Two battery packs slide side by side into a drone's box from the rear. A strap holds their rear ends, but nobody can reach the front ends, so these need a restraint that works by itself.

Take the box floor's upper face as zero. The packs rest on a 2 mm mat; together they are 183 mm wide, their tops are at 66 mm, and their front ends lie 5 mm ahead of the zone you may use. That zone is 50 mm long. The floor is flat to 127 mm either side of the middle, and the mat covers the first 88 mm. A current sensor hangs from the roof down to 88 mm.

The packs weigh 5.1 kg in all. On a 3 g rebound half of that, 75 N, pushes up on this part. They are soft-skinned and must not be cut or snagged as they go in; a 1 mm felt lining will be stuck on afterwards. 600 a year.

The packs have to pass through freely yet be held down and sideways, which calls for an arch over both. It is one strip of 5052-H32, 1.5 mm thick and 26 mm wide, laser cut, bent and powder coated.

It clears the packs by 1.5 mm at the top and at each side. The felt takes 1 mm of that and leaves 0.5 mm to slide. The feet turn outward beyond the mat to 124 mm from the middle, and each has two rivet holes 14 mm apart, so the strip can't twist on the floor.

Packs pushed in blind would catch a square edge. Along the rear edge of the top a lip therefore rises at 30° for 10 mm and guides them under. It also stiffens the wide flat span against the 75 N. Its tip stays more than 10 mm below the current sensor.

Each upright has the same lip on its rear edge, 10 mm long and turned 30° outward, from 10 to 60 mm above the floor. Without it, a pack that comes in more than 1.5 mm to one side strikes a square, laser-cut edge, which can snag or cut its skin. The lips lead in a pack that is up to 6 mm off, and their tips stay within the feet's 124 mm.

A pack still further off stops against a lip's tip. All cut edges are therefore brushed round to about 0.3 mm before bending and coating. The model below draws this rounding only on the lips' tips, which the packs meet first.

CAD program (FreeCAD, mm):

```python
"""Battery hoop. The packs' front ends slide under it; its lips lead them in.

Heights count from the plane of the drone's arms, so the box floor's upper face lies on z = -201.48.
The packs go in toward -x, and the zone for the hoop runs from x = -87.5 to -37.5.
"""

import math
import FreeCAD as App
import Part
from FreeCAD import Vector

SHEET = 1.52
BEND_R = 1.6
BOX_BOTTOM = -203
PACK = (195, 91, 64)
HOOP_X = -70
HOOP_WIDTH = 26
HOOP_PLAY = 1.5
HOOP_FOOT = 124
HOOP_RIVET = (7, 118)
HOOP_LIP = 10
HOOP_LIP_ANGLE = 30
HOOP_SIDE_LIP = (10, 60)  # the ends of the uprights' lips, above the box's floor
HOOP_EDGE = 0.3  # the brush rounds all cut edges before bending; only the lips' tips are drawn so
MAT_T = 2


def sin(angle):
    return math.sin(math.radians(angle))


def cos(angle):
    return math.cos(math.radians(angle))


def quad(*points):
    """The points and their mirror images in x and y."""
    return list(dict.fromkeys((sx * x, sy * y) for x, y in points for sx in (1, -1) for sy in (1, -1)))


def strip(points, thickness, radius, width):
    """A bent strip from the middle line of its section, extruded by the vector width; radius is the inner one."""
    corners, edges = [Vector(*p) for p in points], []
    normal = Vector(width).normalize()
    ways = [(b - a).normalize() for a, b in zip(corners, corners[1:])]
    left = [normal.cross(w) for w in ways]
    for off in (thickness / 2, -thickness / 2):
        here = corners[0] + left[0] * off
        for k, corner in enumerate(corners[1:-1]):
            hand = math.copysign(1, ways[k].cross(ways[k + 1]).dot(normal))
            middle = (left[k] + left[k + 1]).normalize()
            bend = hand * (radius + thickness / 2)
            centre, r = corner + middle * (bend / middle.dot(left[k])), bend - off
            start, end = centre - left[k] * r, centre - left[k + 1] * r
            edges.append(Part.LineSegment(here, start).toShape())
            edges.append(Part.Arc(start, centre - middle * r, end).toShape())
            here = end
        edges.append(Part.LineSegment(here, corners[-1] + left[-1] * off).toShape())
    for p, n in ((corners[0], left[0]), (corners[-1], left[-1])):
        edges.append(Part.LineSegment(p + n * (thickness / 2), p - n * (thickness / 2)).toShape())
    return Part.Face(Part.Wire(Part.sortEdges(edges)[0])).extrude(width)


PACK_Z = BOX_BOTTOM + SHEET + MAT_T
PACK_Y = PACK[1] / 2 + 0.5
PACK_TOP = PACK_Z + PACK[2]
HOOP_RIVETS = [(HOOP_X + x, y) for x, y in quad(HOOP_RIVET)]


def sheet_holes(places, d):
    height = 4 * SHEET + 1
    return [Part.makeCylinder(d / 2, height, Vector(x, y, z - height / 2)) for x, y, z in places]


foot, top, side = BOX_BOTTOM + 1.5 * SHEET, PACK_TOP + HOOP_PLAY + SHEET / 2, PACK_Y + PACK[1] / 2 + HOOP_PLAY + SHEET / 2
half, rear = [(side, top), (side, foot), (HOOP_FOOT, foot)], HOOP_X + HOOP_WIDTH / 2
tip, flare = rear + 4 + HOOP_LIP * cos(HOOP_LIP_ANGLE), HOOP_LIP * sin(HOOP_LIP_ANGLE)
low, high = [BOX_BOTTOM + SHEET + up for up in HOOP_SIDE_LIP]

front, end = HOOP_X - HOOP_WIDTH / 2, side - 8
section = [(-y, z) for y, z in half[::-1]] + half
hoop = strip([(front, y, z) for y, z in section], SHEET, BEND_R, Vector(HOOP_WIDTH, 0, 0))
lips = [strip([(rear - 1, -end, top), (rear + 4, -end, top), (tip, -end, top + flare)], SHEET, BEND_R, Vector(0, 2 * end, 0))]
for s in (1, -1):  # the uprights' lips
    lips.append(strip([(rear - 1, s * side, low), (rear + 4, s * side, low), (tip, s * (side + flare), low)], SHEET, BEND_R, Vector(0, 0, high - low)))
hoop = hoop.multiFuse(lips).removeSplitter()
hoop = hoop.makeFillet(HOOP_EDGE, [e for e in hoop.Edges if e.CenterOfMass.x > tip - 1])  # the lips' tips
hoop = hoop.cut(sheet_holes([(*p, foot) for p in HOOP_RIVETS], 3.3))

result = hoop
Part.show(result)
```
